Beside each wheel of a teaching robot stands an upright board whose angle sensor must face a magnet on the wheel's axis, within about 0.1 mm and with no setting during assembly. The axis runs 5 mm above the top of a 1.6 mm thick chassis, which offers a slot 12.1 mm long and 1.8 mm wide centred under it, and the magnet's face ends 3.6 mm from the board. Four 0.6 mm wires at 2 mm pitch, 2.8 mm below the axis, carry its signals and hold it down; 2,000 boards a year.

The chassis has to do the locating, so the board's outline becomes its gauge. It is a 20 mm disc of 1.6 mm FR4 with the sensor at its centre, cut back at the bottom to a tab between two shoulders.

The shoulders lie exactly 5 mm below the centre and stand on the chassis, which puts the sensor at axle height. The tab is 12 mm wide, leaving 0.05 mm at each end of the slot, and that sets the sensor fore and aft. Its straight sides run 3 mm down, past the chassis' 1.6 mm. Common routing holds only ±0.1 mm, at which the widest tab is 0.1 mm too wide for the shortest slot. Tab and shoulder height are therefore ordered to ±0.05 mm, a finer grade of routing that costs more, and the chassis' designer is asked to hold the slot's length to the same. The tightest pair then just goes together, and the loosest leaves 0.1 mm at each end.

A round cutter can't leave a sharp inside corner, and a rounded one would lift the board off its shoulders. Each corner is therefore relieved by a small circular cut, which still leaves about 1.9 mm of flat on each shoulder. The wires pass through 0.8 mm holes.

The part in CadQuery (millimetres):

```python
"""Encoder board, drawn lying flat: +y is up on the robot, and the origin lies on the wheel's axis.

The angle sensor sits in the middle of the top face, which looks at the magnet.
"""

import math
import cadquery as cq

BOARD_T = 1.6
WHEEL_D = 60
MOTOR_H = 10
AXLE_Z = WHEEL_D / 2
DECK_Z = AXLE_Z - MOTOR_H / 2  # top of the chassis
ROUTER_R = 0.5  # the cutter's radius
ENCODER_D = 20
ENCODER_SHOULDER = AXLE_Z - DECK_Z  # two shoulders stand on the deck, as the motor does, and set the sensor's height
ENCODER_TAB = 12  # order this width and the shoulders' height to 0.05 either way: common routing's 0.1 could jam the tab
PIN_PITCH = 2
PIN_HOLE = 0.8
PIN_DROP = 2.8
SIDES = (1, -1)


def row(count, pitch):
    """Evenly spaced places about 0."""
    return [(k - (count - 1) / 2) * pitch for k in range(count)]


def encoder_blank():
    """A disc, cut back below the deck to a tab between two shoulders."""
    relief = ROUTER_R * math.sqrt(0.5)
    return (
        cq.Workplane("XY")
        .circle(ENCODER_D / 2)
        .extrude(BOARD_T)
        .pushPoints([(a * (ENCODER_TAB + ENCODER_D) / 2, -ENCODER_SHOULDER - ENCODER_D / 2) for a in SIDES])
        .rect(ENCODER_D, ENCODER_D)
        .cutBlind(BOARD_T)
        .pushPoints([(a * (ENCODER_TAB / 2 + relief), -ENCODER_SHOULDER - relief) for a in SIDES])
        .circle(ROUTER_R + 0.05)  # the cutter clears the corner
        .cutBlind(BOARD_T)
    )


board = (
    encoder_blank()
    .pushPoints([(x, -PIN_DROP) for x in row(4, PIN_PITCH)])
    .circle(PIN_HOLE / 2)
    .cutBlind(BOARD_T)
)

result = board
```
